The foot of a stack magazine: it lets the lowest box or lid be pushed out and holds back the rest. Datum: table top, at the stack's centre. The pusher moves toward −x.
- Boxes 80 square, 30 high, corners R8; lids 80 square, 25 high. Both stand on a channel floor at z = −4; the channel is 84 wide.
- Pusher: 80 wide, top at 18.5. On its way back the stack rests on it and must not go with it.
- Above stand eight rods Ø12 with pins Ø8.04 × 10, at (±50, ±26) and (±26, ±50).
- M5 screws come up through the table at (±48, ±50) and reach 8 above it.
- A jammed box is pushed with 100 N.
- 120 a year, handled by students.

Two openings do the work. The front one is 84 wide and 27 high: a box on the channel floor tops out at 26 and passes, while the one above meets the wall. The rear one is only 19.5 high, 1 mm over the pusher, so a box that rides on the returning pusher is stopped.

The throat is 88 long, level with the rods' inner sides. Across, it narrows from 89 at the top to 83, which centres a box over the channel without a ledge to hang on.

I mill it from a 6061 block in two set-ups, 116 square and 44 high. That leaves 17 mm above the front opening, enough for reamed Ø8 holes 11 deep. The walls between these holes and the throat are thin, down to 1.5 mm at the top, and may bulge a little as the pins are pressed in; a box has 4 mm of room a side there. Four M5 threads, 11 deep, take the table's screws. The block is anodised for wear.

CAD program (build123d, mm):

```python
"""Magazine base."""

import math
from collections import namedtuple
from functools import cache
from build123d import *

PITCH = {2.5: 0.45, 3: 0.5, 4: 0.7, 5: 0.8, 6: 1, 8: 1.25}
MAGAZINE = 116
MAGAZINE_BASE = 44
MAGAZINE_BAR, MAGAZINE_PIN, MAGAZINE_ROD_AT = 12, 8, 50
STACK_WAY = 2 * MAGAZINE_ROD_AT - MAGAZINE_BAR  # between the rods
MAGAZINE_RODS = [p for a in (-MAGAZINE_ROD_AT, MAGAZINE_ROD_AT) for b in (-26, 26) for p in ((a, b), (b, a))]
MAGAZINE_SCREWS = [(x, y) for x in (-48, 48) for y in (-50, 50)]
CHANNEL = 84
CHANNEL_DEPTH = 4
BOX_PUSH_Z = 13
BOX = 80
BOX_HEIGHT = 30
MAGAZINE_GATE = BOX_HEIGHT + 1 - CHANNEL_DEPTH
BOX_PUSHER_Z = (0.5 - BOX_PUSH_Z, 9.5)
REAR_GATE = BOX_PUSH_Z + BOX_PUSHER_Z[1] + 1 - CHANNEL_DEPTH  # just over the pusher, so that it drags no box back
Hole = namedtuple("Hole", "kind place size depth above through pitch")
HOLES = []  # the hole table: each hole feature enters itself as its piece is built
CUT = Mode.SUBTRACT
MIDDLE = ((0, 0),)
PLANES = {"X": Plane.YZ, "Y": Plane.XZ, "Z": Plane.XY}


def on(side, at, points=MIDDLE, frame=Location()):
    """Places on the face that looks toward side ("+Y") and lies at that coordinate. points: the other two coordinates."""
    k = "XYZ".index(side[1])
    normal = [(i == k) * (1 if side[0] == "+" else -1) for i in range(3)]
    return [frame * Plane((*p[:k], at, *p[k:]), (0, 1, 0) if k == 0 else (1, 0, 0), normal).location for p in points]


def rounded(width, height, radius, centre=(0, 0)):
    with BuildSketch() as sketch:
        with Locations(centre):
            RectangleRounded(width, height, radius)
    return sketch.sketch


def outline(points, radius=0):
    with BuildSketch() as sketch:
        Polygon(*points, align=None)
        if radius:
            fillet(sketch.vertices(), radius)
    return sketch.sketch


def plane_at(axis, at):
    return PLANES[axis].offset(-at if axis == "Y" else at)


def prism(sketch, axis, start, end, mode=Mode.ADD):
    """Extrudes a sketch, drawn in the other two coordinates, along an axis."""
    extrude(plane_at(axis, start) * sketch, abs(end - start), dir=[(a == axis) * math.copysign(1, end - start) for a in "XYZ"], mode=mode)


def block(x0, x1, y0, y1, z0, z1, mode=Mode.ADD):
    with Locations(((x0 + x1) / 2, (y0 + y1) / 2, (z0 + z1) / 2)):
        Box(abs(x1 - x0), abs(y1 - y0), abs(z1 - z0), mode=mode)


def turned(profile, mode=Mode.ADD):
    """Revolves (radius, z) corners about Z."""
    revolve(Plane.XZ * outline(profile), Axis.Z, mode=mode)


@cache
def cutter(*profile):
    with BuildPart() as tool:
        turned([(0, profile[0][1]), *profile, (0, profile[-1][1])])
    return tool.part


def holes(places, *profile):
    """Cuts a round form, given as (radius, z) from its mouth down, at each place."""
    add([place * cutter(*profile) for place in places], mode=CUT)


def noted(kind, places, size, depth, above=0, through=True, pitch=0):
    HOLES.extend(Hole(kind, place, size, depth, above, through, pitch) for place in places)


def tapped(places, size, depth, through=False, pitch=0):
    pitch = pitch or PITCH[size]
    core = (size - pitch) / 2
    holes(places, (size / 2, 0), (size / 2, -depth), *(() if through else ((core, -depth), (core, -depth - 2 * pitch))))
    noted("tapped", places, size, depth, through=through, pitch=pitch)


def plain(places, diameter, depth, kind="drilled", through=True):
    holes(places, (diameter / 2, 0), (diameter / 2, -depth))
    noted(kind, places, diameter, depth, through=through)


def reamed(places, diameter, depth, through=False):
    plain(places, diameter, depth, "reamed", through)


def magazine_plan():
    return rounded(MAGAZINE, MAGAZINE, 2)


def magazine_throat(z):
    """The base's opening at that height: as long as the way between the rods, and tapering across to centre the box over the channel."""
    share = max(z - MAGAZINE_GATE, 0) / (MAGAZINE_BASE - MAGAZINE_GATE)
    return rounded(STACK_WAY, BOX + 3 + share * (STACK_WAY - BOX - 2), 8)


def front_gate():
    return rounded(MAGAZINE + STACK_WAY / 2, CHANNEL, 8, (STACK_WAY / 4 - MAGAZINE / 2, 0))


with BuildPart() as part:
    prism(magazine_plan(), "Z", 0, MAGAZINE_BASE)
    loft([Plane.XY.offset(z) * magazine_throat(z) for z in (MAGAZINE_GATE, MAGAZINE_BASE)], ruled=True, mode=CUT)
    prism(front_gate(), "Z", 0, MAGAZINE_GATE, CUT)
    block(0, MAGAZINE, -CHANNEL / 2, CHANNEL / 2, 0, REAR_GATE, CUT)
    reamed(on("+Z", MAGAZINE_BASE, MAGAZINE_RODS), MAGAZINE_PIN, 11)
    tapped(on("-Z", 0, MAGAZINE_SCREWS), 5, 11)

result = part.part
```
